- Holds a hot soldering iron in an aluminium holder, and slows the heat that passes between them.
- Datum: the holder's underside. It measures 27 x 22 mm, and a bore of 12.05 mm runs 35 mm up from it.
- The iron's steel shank is 10.05 mm in diameter and knurled, and reaches 23 mm above the datum. Below it is a 17 mm shoulder, which must stand 4 mm under the datum.
- Heater wires leave through the top of the shank and go on up the bore.
- An M4 set screw in the holder bears on this part 3.5 mm above the datum.
- Take the shank at 200 °C until it is measured. The tip is pressed upward with up to 10 N.
- 400 a year.

Between a 10 mm shank and a 12 mm bore there is only 1 mm of wall, so the material has to do the work. At 200 °C acetal has melted. PTFE would creep under the set screw, and a ceramic this thin could crack under it. Glass-filled PPS stays stiff enough and costs less than PEEK. I turn it from rod and ream the bore to 10 mm, so the knurled shank presses in and can't turn.

A flange 4 mm thick keeps the hot shoulder off the holder and takes the upward push. At 22 mm across it covers the whole 17 mm shoulder and stays within the holder's width.

The sleeve reaches 34 mm into the holder, 11 mm beyond the shank. The heater wires therefore leave the hot steel inside plastic rather than against bare aluminium.

The model, in OpenSCAD:

```openscad
// Iron sleeve. Keeps the iron's heat from the holder.

$fn = 96;

sleeve_d = 12;
sleeve_l = 34;
sleeve_flange = [22, 4];
shank_d = 10;

r = sleeve_d / 2;
bore = shank_d / 2;
flange = sleeve_flange[0];
t = sleeve_flange[1];

// Revolves a profile of [radius, z] about the z axis.
module turned(profile) {
    rotate_extrude() polygon(profile);
}

module sleeve() {
    turned([
        [bore + 0.3, -t],
        [flange / 2, -t],
        [flange / 2, 0],
        [r, 0],
        [r, sleeve_l - 0.3],
        [r - 0.3, sleeve_l],
        [bore, sleeve_l],
        [bore, 0.3 - t]
    ]);
}

sleeve();
```
